Fitters steer a driverless truck by hand with a plug-in pendant. Between uses it hangs on the control console on the truck's roof.

What is needed:
- The console's right side is an upright sheet, 3 mm thick and 185 mm wide, from 1,685 to 2,070 mm above the floor. It can be drilled, and its inside is open during assembly.
- The pendant weighs about 1 kg and hangs by its wrist loop, which opens to 40 mm.
- The loop must stay on while the truck brakes and crosses floor joints.
- Someone may pull down on it with 100 N.
- It hangs about 1,800 mm up, in reach of a standing fitter, and within 150 mm of the console.
- 150 a year.

One piece of 3 mm sheet can be bracket and hook together. A 48 mm flange lies on the console. One bend turns the sheet outward into a panel 30 mm wide, which widens to 70 mm from 1,990 mm up, and the hook reaches out from the foot of the wide part.

The hook's prong is 22 mm wide and stands 37 mm above the slot's floor, so the loop cannot bounce off. The slot is 36 mm wide, room enough to drop the loop in by feel. The hook ends 128 mm from the console.

The slot's floor is at 2,000 mm, 315 mm above the roof at 1,685 mm. A 1 kg pendant, about 200 mm long on a loop of about 100 mm, needs 300 mm, and its middle then hangs at 1,800 mm. A slot's floor at 1,796 mm leaves only 111 mm: the pendant lies on the roof with its loop slack, and slides when the truck brakes. The flange reaches up to 2,040 mm and the panel to 2,070 mm, and below the hook the panel is only 30 mm wide, to leave room for the pendant. The prong's tip is at 2,037 mm, 390 mm in from the truck's side. A short fitter's shoulder is at about 1,340 mm and his fingertips reach 720 mm from it. His arm must pass over the roof's edge, 345 mm above his shoulder, which leaves at most 375 mm: from the floor he can't reach the hook, and needs a step 300 mm high. A fitter of middle height, with his shoulder at about 1,450 mm, has 235 + √(390² + 352²) = 760 mm to go to the tip. That takes his whole arm, so he can't guide a limp loop over it. The pendant's designer is therefore asked for a stiff loop of plastic-sheathed wire, 100 mm long and 40 mm wide inside, that stands up by itself. The fitter holds the pendant by its lower half, lifts it 50 mm, with his hand at about 1,800 mm, and moves the loop sideways over the prong until it meets the panel, which stands 33 mm higher than the tip; there he lowers it into the slot. Whether the shortest fitter can do so from the step, and who can do without it, is still to be tried at a truck.

The weakest place is the 10 mm high strip under the slot. A 100 N pull on the prong acts 47 mm away: 4.7 N m on a modulus of 3 × 10² / 6 = 50 mm³, or 94 MPa, which DC01 stands.

Two M5 screws, 110 mm apart, hold the flange. The hook's outer corners are rounded for the hand, and the piece is powder-coated.

The model, in FreeCAD:

```python
"""Pendant holder, drawn where it stands on the truck.

x runs to the right from the truck's middle, y from the front axle to the rear, z up from the floor; the console's outer face is at x = 94.
"""

import math
import FreeCAD as App
import Part
from FreeCAD import Vector

CLEAR = {3: 3.4, 4: 4.5, 5: 5.5, 6: 6.6, 8: 9, 10: 11, 12: 13.5, 16: 17.5, 20: 22}  # ISO 273 medium

SHEET = 3
FLANGE_X = 91
HOLDER_Y, HOLDER_SCREWS = 960, [(990, 1850), (990, 1960)]


def outline(*corners):
    """A face through corners (u, v), rounded where they are given as (u, v, radius)."""
    points, arcs = [Vector(c[0], c[1], 0) for c in corners], []
    for k, (corner, here) in enumerate(zip(corners, points)):
        if len(corner) == 2:
            arcs.append((here,))
            continue
        back = (points[k - 1] - here).normalize()
        on = (points[(k + 1) % len(points)] - here).normalize()
        radius, half = corner[2], back.getAngle(on) / 2
        reach = radius / math.tan(half)
        middle = here + (back + on).normalize() * (radius / math.sin(half) - radius)
        arcs.append((here + back * reach, middle, here + on * reach))
    edges = []
    for before, arc in zip(arcs[-1:] + arcs, arcs):
        if (arc[0] - before[-1]).Length > 1e-6:
            edges.append(Part.LineSegment(before[-1], arc[0]).toShape())
        if len(arc) == 3:
            edges.append(Part.Arc(*arc).toShape())
    return Part.Face(Part.Wire(edges))


x = FLANGE_X + SHEET

# The bent sheet, with an inner radius of 3
section = outline(
    (x, HOLDER_Y + 48),
    (x, HOLDER_Y, 3 + SHEET),
    (x + 30, HOLDER_Y),
    (x + 30, HOLDER_Y + SHEET),
    (x + SHEET, HOLDER_Y + SHEET, 3),
    (x + SHEET, HOLDER_Y + 48),
)
section.translate(Vector(0, 0, 1818))
holder = section.extrude(Vector(0, 0, 222))

# The slot's floor is 315 above the roof, since loop and pendant need 300; the panel's top stops the loop over the slot
hook = outline(
    (x + 20, 1960), (x + 30, 1960), (x + 30, 1990, 10), (x + 128, 1990, 4), (x + 128, 2037, 3),
    (x + 106, 2037, 3), (x + 106, 2000, 2), (x + 70, 2000, 2), (x + 70, 2070, 4), (x + 20, 2070, 4),
)
hook.Placement = App.Placement(Vector(0, HOLDER_Y + SHEET, 0), App.Rotation(Vector(1, 0, 0), 90))
holder = holder.fuse(hook.extrude(Vector(0, -SHEET, 0))).removeSplitter()

for y, z in HOLDER_SCREWS:
    holder = holder.cut(Part.makeCylinder(CLEAR[5] / 2, SHEET, Vector(x, y, z), Vector(1, 0, 0)))

result = holder
Part.show(result)
```
